This floor (30 a year) catches slurry, pH 2 to 11 at 20 to 50 °C, under a polisher's 508 mm platen and its wafer tray, and leads it to a drain; it lies on a flat deck, free to grow from its pivot pipe, between posts 1,073 mm apart and from y −505 to 256. Positions are x/y from the cabinet's centre. Polypropylene pipes pass through it watertight: 220 mm at the platen, 30/−50; 75 mm at the pivot, 30/−400; the 50 mm drain, 400/100; 32 mm at −200/−348, −505/−410, 386/200, 470/−40, ±495/−457, −442/−345, −358/−345, −442/−5, −358/−5; and 20 mm hold-down stubs at −250/−440, 230/−460, −300/215, 490/215, 490/−200, while 8 mm walls, a 580 × 5 mm splash ring round the platen and a 130 × 5 mm cup at 380/−400 stand on it, with G1/8 ports at 380/−400 and 470/20 and an M10 post at −495/−110.

The floor must drain, weld tight to many pipes and grow freely. It is routed from 15 mm polypropylene plate, which withstands the slurry and welds to the pipes.

A 40 mm wide gutter starts under the tray's path, runs both ways round the platen's rim and goes on to the drain. It falls 1 in 100 along the straight line to the drain, and 1 in 157 on average round the ring, from about 1 mm deep to 10 mm, and leaves 5 mm of plate at its deepest. Its ring, 240 to 280 mm in radius, lies just inside the splash ring, where thrown slurry runs down.

Pipe holes are drawn 0.2 mm over the pipes' nominal size. Extruded pipe may itself be over size, by up to 0.3 mm at 32 mm, 0.5 mm at 50 mm and 0.7 mm at 75 mm, so each pipe is measured and its hole routed 0.2 mm wider, enough to push it in before welding. The walls stand in a rebate 2 mm deep, and ring and cup in grooves as deep, which locate them.

The plate measures 1,068 × 754 mm. From the pivot its left edge grows 564 mm × 30 K × 0.00015 = 2.5 mm, and its rear edge 653 mm × 30 K × 0.00015 = 2.9 mm. That leaves only 0.1 mm of the 2.6 mm beside the post, and as little of the 3 mm at the rear, less than plate and frame may be out. Before it is made, the floor and its walls must lose 1 mm each at the left, the right and the rear, which makes them 1,066 × 753 mm, the gap beside the post 3.6 mm and that at the rear 4 mm.

CAD program (build123d, mm):

```python
"""Basin floor."""

import math
from build123d import *

RIGHT = (1, 0, 0)
REAR = (0, 1, 0)
UP = (0, 0, 1)
BOTH = (-1, 1)
CUT = Mode.SUBTRACT
G_EIGHTH = 9.73
WIDTH = 1200
SIDE = WIDTH / 2
DECK_Z = 926
DECK_T = 36
DECK = Pos(0, 0, DECK_Z)
DRAIN_X = 400
DRAIN_Y = 100
DRAIN_Z = 667
DRAIN_D = 50
DRAIN_FALL = 18
DRAIN_RUN = (SIDE - DRAIN_X) / math.cos(math.radians(DRAIN_FALL))
ELBOW_Z = DRAIN_Z + DRAIN_RUN * math.sin(math.radians(DRAIN_FALL))
ELBOW = Pos(DRAIN_X, DRAIN_Y, ELBOW_Z)
BASIN_X = 534
BASIN_YS = (-501, 253)
BASIN_FLOOR_T = 15
BASIN_WALL_T = 8
SPLASH_D = 580
SPLASH_T = 5
BASIN_REBATE = 2
GUTTER_R, GUTTER_W, GUTTER_HEAD, GUTTER_DEPTH, GUTTER_FALL = 260, 40, 470, 10, 0.01  # depth at the drain; it falls 1 in 100
SPLASH_GROOVE_DS = SPLASH_D + 1.5, SPLASH_D - 2 * SPLASH_T - 0.5
COLLAR_D = 220
PIVOT_COLLAR_D = 75
CUP_D = 130
COLLAR_T = 5
CUP_GROOVE_DS, WALL_FOOT_Z = (CUP_D + 0.5, CUP_D - 2 * COLLAR_T - 1.5), BASIN_FLOOR_T - BASIN_REBATE
STANDPIPE_D = 32
STANDPIPE_SPOTS = [(-200, -348, 0), (-505, -410, 0), (386, 200, 0)]
OVERFLOW_SPOT = (470, -40, 0)
LEVEL_SPOT = (470, 20, 0)
SEAL_WASHER_T = 2
HOLD_D = 20
HOLD_L = DECK_T + 1
HOLDS = [DECK * Pos(x, y, -HOLD_L) for x, y in ((-250, -440), (230, -460), (-300, 215), (490, 215), (490, -200))]
PLATEN_X = 30
PLATEN_Y = -50
PLATEN = Pos(PLATEN_X, PLATEN_Y, DECK_Z)
GUTTER_RUN, GUTTER_BEARING = math.hypot(DRAIN_X - PLATEN_X, DRAIN_Y - PLATEN_Y), math.degrees(math.atan2(DRAIN_Y - PLATEN_Y, DRAIN_X - PLATEN_X))
GUTTER = Pos(PLATEN_X, PLATEN_Y, 0) * Rot(0, 0, GUTTER_BEARING)
LOAD_X = -400
ARM_L = 350
PIVOT = Pos(PLATEN_X, PLATEN_Y - ARM_L, DECK_Z)
DRESSER = PIVOT * Pos(ARM_L, 0, 0)
TRAY_STROKE = 250
SLIDER_L = 70
SLIDE_END = 20
RISER_POST_X, RISER_POST_L = 42, 114
SHIELD_Y = -479
SHIELD_ROD_X = 495
SHIELD_BLOCK = 44
WET_Z = DECK_Z + BASIN_FLOOR_T
SLIDE = Pos(LOAD_X, PLATEN_Y - TRAY_STROKE / 2, DECK_Z + RISER_POST_L)
SLIDE_END_Y = (TRAY_STROKE + SLIDER_L + SLIDE_END) / 2
SLIDE_ENDS = [SLIDE * Pos(0, b * SLIDE_END_Y, 0) * Rot(0, 0, 90 + 90 * b) for b in BOTH]
RISER_POSTS = [end * Pos(a * RISER_POST_X, 0, -RISER_POST_L) for end in SLIDE_ENDS for a in BOTH]
POST_SEAT_Z = WET_Z + SEAL_WASHER_T
STUD_D = 10
RINSE_POST = Pos(-495, -110, POST_SEAT_Z)
SHIELD_RODS = [Pos(a * SHIELD_ROD_X, SHIELD_Y + SHIELD_BLOCK / 2, DECK_Z) for a in BOTH]
DECK_POSTS = SHIELD_RODS + RISER_POSTS


def ends(size):
    """From and to; a single size lies about the middle."""
    return tuple(sorted(size)) if isinstance(size, tuple) else (-size / 2, size / 2)


def rounded_path(corners, close=False):
    """Lines and arcs through corners (u, v), (u, v, radius) or (u, v, -chamfer)."""
    spots, edges, runs = [Vector(*c[:2]) for c in corners], [], []
    for k, (corner, spot) in enumerate(zip(corners, spots)):
        if len(corner) < 3 or not corner[2]:
            runs.append((spot, None, spot))
            continue
        a, b = (spots[k - 1] - spot).normalized(), (spots[(k + 1) % len(spots)] - spot).normalized()
        if corner[2] < 0:
            runs.append((spot - a * corner[2], None, spot - b * corner[2]))
            continue
        half = math.acos(a.dot(b)) / 2
        reach = corner[2] / math.tan(half)
        runs.append((spot + a * reach, spot + (a + b).normalized() * corner[2] * (1 / math.sin(half) - 1), spot + b * reach))
    for k, (start, middle, end) in enumerate(runs):
        if middle is not None:
            edges.append(Edge.make_three_point_arc(start, middle, end))
        elif start != end:
            edges.append(Edge.make_line(start, end))
        following = runs[(k + 1) % len(runs)][0]
        if (close or k < len(runs) - 1) and (following - end).length > 1e-6:
            edges.append(Edge.make_line(end, following))
    return Wire(edges)


def prism(corners, axis, span, mode=Mode.ADD):
    """An outline extruded along x (y, z), y (x, z) or z (x, y)."""
    a, b = ends(span)
    plane, way = {"x": (Plane.YZ.offset(a), RIGHT), "y": (Plane.XZ.offset(-a), REAR), "z": (Plane.XY.offset(a), UP)}[axis]
    return extrude(plane * Face(rounded_path(corners, True)), amount=b - a, dir=way, mode=mode)


def block(xs, ys, zs, r=0, axis="z", mode=Mode.ADD):
    """A rectangle extruded along the axis, with corners of radius r."""
    us, vs, span = {"x": (ys, zs, xs), "y": (xs, zs, ys), "z": (xs, ys, zs)}[axis]
    (u0, u1), (v0, v1) = ends(us), ends(vs)
    return prism([(u0, v0, r), (u1, v0, r), (u1, v1, r), (u0, v1, r)], axis, span, mode)


def turned(profile, way=UP, at=(0, 0, 0), mode=Mode.ADD):
    """A profile (radius, length) revolved about the line through at."""
    frame = Location(Plane(at, z_dir=way))
    return revolve(frame * (Plane.XZ * Face(rounded_path(profile, True))), Axis(at, way), mode=mode)


def rounds(points, way, d, length, mode=Mode.ADD, sides=0):
    """Circles (or polygons, d across flats) at the points, extruded along way."""
    with BuildSketch(*[Plane(p, z_dir=way) for p in points]) as circles:
        RegularPolygon(d / 2, sides, major_radius=False) if sides else Circle(d / 2)
    return extrude(circles.sketch, amount=length, dir=way, mode=mode)


def holes(points, way, d, depth, sides=0):
    return rounds(points, way, d, depth, CUT, sides)


def sleeve(outside, bore, span, way=UP, at=(0, 0, 0), mode=Mode.ADD):
    a, b = ends(span)
    return turned([(bore / 2, a), (outside / 2, a), (outside / 2, b), (bore / 2, b)], way, at, mode)


def spot(place, point=(0, 0, 0), seen_from=Location()):
    """Where a point of a placed piece lies, in the machine or in another piece."""
    return tuple(round(v, 6) for v in (seen_from.inverse() * place * Pos(point)).position)


def on_deck(*places):
    return [(*spot(place)[:2], 0) for place in places]


BASIN_INSIDE = (BASIN_WALL_T - BASIN_X, BASIN_X - BASIN_WALL_T), (BASIN_YS[0] + BASIN_WALL_T, BASIN_YS[1] - BASIN_WALL_T)
BASIN_GROOVES = [(spot(place, seen_from=DECK), ds) for place, ds in ((PLATEN, SPLASH_GROOVE_DS), (DRESSER, CUP_GROOVE_DS))]


def gutter_room():
    """It runs along x from under the tray, both ways round the platen's rim, and on to the drain."""
    with BuildPart() as room:
        with BuildSketch():
            Circle(GUTTER_R + GUTTER_W / 2)
            with Locations(((GUTTER_RUN - GUTTER_HEAD) / 2, 0)):
                SlotCenterToCenter(GUTTER_RUN + GUTTER_HEAD, GUTTER_W)
            Circle(GUTTER_R - GUTTER_W / 2, mode=CUT)
        extrude(amount=BASIN_FLOOR_T)
        split(bisect_by=Plane((GUTTER_RUN, 0, BASIN_FLOOR_T - GUTTER_DEPTH), z_dir=(GUTTER_FALL, 0, 1)))
    return room.part


gutter = GUTTER * gutter_room()
with BuildPart() as part:
    block(2 * BASIN_X, BASIN_YS, (0, WALL_FOOT_Z))
    block(*BASIN_INSIDE, (WALL_FOOT_Z, BASIN_FLOOR_T))  # the walls stand in the rebate round it
    add(gutter, mode=CUT)
    for place, d in ((PLATEN, COLLAR_D), (PIVOT, PIVOT_COLLAR_D), (ELBOW, DRAIN_D)):
        holes([(*spot(place)[:2], 0)], UP, d + 0.2, BASIN_FLOOR_T)
    holes([*STANDPIPE_SPOTS, OVERFLOW_SPOT, *on_deck(*DECK_POSTS)], UP, STANDPIPE_D + 0.2, BASIN_FLOOR_T)
    holes(on_deck(*HOLDS), UP, HOLD_D + 0.2, BASIN_FLOOR_T)
    holes([spot(DRESSER, seen_from=DECK), LEVEL_SPOT], UP, G_EIGHTH, BASIN_FLOOR_T)  # G1/8, for the rinse cup's feed and the level switch
    for centre, ds in BASIN_GROOVES:
        sleeve(*ds, (WALL_FOOT_Z, BASIN_FLOOR_T), UP, centre, CUT)
    holes(on_deck(RINSE_POST), UP, STUD_D, BASIN_FLOOR_T)  # M10

result = part.part
```
